- A cabinet's front and rear skins, both 1.5 mm aluminium, meet in an upright butt seam on each side. This part holds the front skin's free edge at the seam, where no screw may show in that skin.
- Datum: centre of a 30 mm square post behind the seam, at half height.
- Front skin ends 9.4 mm ahead of the datum; rear skin begins 8.6 mm ahead of it and covers the post.
- The post's face stands 1.5 mm in from the inside of the skins. It has an M4 nut at the datum, and a screw through the rear skin goes into it. Welding scatters the nut by half a millimetre.
- Frame rails lie 115.5 mm above and below.
- Someone may pull the edge with 200 N.
- Quantity: 100 a year.

The rear skin already has a screw at this place, so I let it clamp the front skin too. The tongue is a flat strip of 5052, laser-cut and coated. Half of it is bonded inside the front skin, and the other half reaches under the rear skin and over the post. At 1.5 mm it fills the step in front of the post, and both skins stay flush.

It is 50 wide, from 35 mm ahead of the post's centre to the post's rear edge. That leaves 25.6 mm of width behind the front skin. Over a length of 220 mm the bond has 5,600 mm², so a pull of 200 N makes 0.04 MPa on average. The length leaves 5.5 mm to each rail.

One 5.5 mm hole takes the M4 screw with enough play for the welded post. The corners have a radius of 8, so that the tongue slides behind the rear skin without catching.

CAD program (build123d, mm):

```python
"""Seam tongue. Bonded inside the front skin; the middle screw of the seam clamps it between rear skin and post.

x points to the rear, y runs along the post and z points into the cabinet. The origin lies on the inside of the skins, 16.5 out from the post's centre.
"""

from typing import NamedTuple
from build123d import *

FRAME_HOLE = 5.5
TUBE = 30
SKIN_T = 1.5
SEAM_TONGUE = (50, 220)


def outline(*corners, plane=Plane.XY):
    """A closed outline. A third number chamfers that corner, or rounds it if negative."""
    turn = sum(a[0] * b[1] - a[1] * b[0] for a, b in zip(corners, corners[1:] + corners[:1]))
    with BuildSketch(plane) as sketch:
        Polygon(*[c[:2] for c in corners[::1 if turn > 0 else -1]], align=None)
        for u, v, size in (c for c in corners if len(c) == 3):
            corner = sketch.vertices().sort_by_distance((u, v, 0))[0]
            chamfer(corner, size) if size > 0 else fillet(corner, -size)
    return sketch.sketch


def profile(*steps):
    """Half section of a round piece, from (diameter, z) steps."""
    return outline(*[(d / 2, *rest) for d, *rest in steps], plane=Plane.XZ)


class Holes(NamedTuple):
    """Like holes, drilled against the z of their places."""

    places: list
    d: float
    depth: float  # at full diameter
    tap: int = 0
    thread: float = 0
    bore: tuple = ()  # counterbore: diameter, depth
    sink: float = 0  # countersink, 90 degrees
    ream: bool = False


def frame_holes(places, depth):
    """Holes of a cover that is screwed to a welded frame."""
    return Holes(places, FRAME_HOLE, depth + 0.5)


def drill(*patterns):
    """Cuts holes, with their drill points, into the piece that is being built. Threads stand at the major diameter."""
    for h in patterns:
        mouth = [(h.d, 0.5)]
        if h.tap:
            mouth = [(h.tap, 0.5), (h.tap, -h.thread), (h.d, -h.thread)][:3 if h.thread < h.depth else 2]
        elif h.bore:
            mouth = [(h.bore[0], 0.5), (h.bore[0], -h.bore[1]), (h.d, -h.bore[1])]
        elif h.sink:
            mouth = [(h.sink + 1, 0.5), (h.d, (h.d - h.sink) / 2)]
        with BuildPart(mode=Mode.PRIVATE) as tool:
            revolve(profile((0, 0.5), *mouth, (h.d, -h.depth), (0, -h.depth - 0.3 * h.d)), Axis.Z)
        with Locations(*h.places):
            add(tool.part, mode=Mode.SUBTRACT)


with BuildPart() as tongue:
    with BuildSketch():
        with Locations(((TUBE - SEAM_TONGUE[0]) / 2, 0)):
            RectangleRounded(*SEAM_TONGUE, 8)
    extrude(amount=SKIN_T)
    drill(frame_holes([Pos(0, 0, SKIN_T)], SKIN_T))

result = tongue.part
```
